Water must not reach a circuit board that lies between two flat decks, 50 mm apart, at the front of a drone. One corner on each side is still open. Design the wall that shuts it, 300 a year for both sides.

Take the drone's centre as datum, x right, y forward; the left side mirrors the right. The wall runs from the flank of the front arm's stub, at x 25, to the front flank of the side arm's stub. That flank passes (136, 381.7) and climbs 12° outward. The decks end at y 434 and are cut back on a slant from (110, 434) through (136, 418). A 12 mm square post centred on (98, 428) stays outside. Cable holes reaching y 402 stay inside.

The wall carries no load. Sealant will be run along all its edges. Expect spray and sun.

Nothing pushes on this wall, so it only has to fill the gap and give the sealant an edge. I print it in ASA, which stands sunlight. For 300 simple pieces a year no tool is needed. It is printed solid, so there are no hollows for water to creep through.

In plan it is an angle, 2 mm thick. One leg runs at y 416 from the front stub to x 136, passing 6 mm behind the post and well ahead of the cable holes. The other turns back to the side stub and ends on the same 12° slant as its flank. The corner stays about 2 mm inside the deck's edge.

The height is 49.8 mm, which leaves 0.2 mm so that the wall never holds the decks apart. The section is the same all the way up, so the left side takes the same piece turned over.

The part in build123d (millimetres):

```python
"""Front nose wall."""

from math import cos, radians, tan
from build123d import *

RAIL_H = 50
BAY_WALL_T, BAY_WALL_H, BAY_WALL_CORNER = 2, RAIL_H - 0.2, (136, 416)
SIDE_ROTOR = (860, 510)
FRONT_SWEEP = 12
REAR_SWEEP = 10
STUB_SIDE = RAIL_H


def outline(points, mode=Mode.ADD):
    """A polygon of a sketch, whichever way round its corners run."""
    area = sum(a[0] * b[1] - a[1] * b[0] for a, b in zip(points, points[1:] + points[:1]))
    return Polygon(*(points if area > 0 else points[::-1]), align=None, mode=mode)


def stub_flank(end, side, x):
    """A point on the flank of a deck's right stub: side 1 looks to the nose, -1 away from it."""
    sweep = radians(FRONT_SWEEP if end == "front" else REAR_SWEEP)
    return x, SIDE_ROTOR[1] + (x - SIDE_ROTOR[0]) * tan(sweep) + side * STUB_SIDE / 2 / cos(sweep)


def bay_wall(plan):
    """Raises the wall from its plan; z counts from its lower edge."""
    with BuildPart() as wall:
        with BuildSketch():
            outline(plan)
        extrude(amount=BAY_WALL_H)
    return wall.part


end = "front"

(x, y), t = BAY_WALL_CORNER, BAY_WALL_T

result = bay_wall([(STUB_SIDE / 2, y), (x, y), stub_flank(end, 1, x), stub_flank(end, 1, x - t), (x - t, y - t), (STUB_SIDE / 2, y - t)])
```
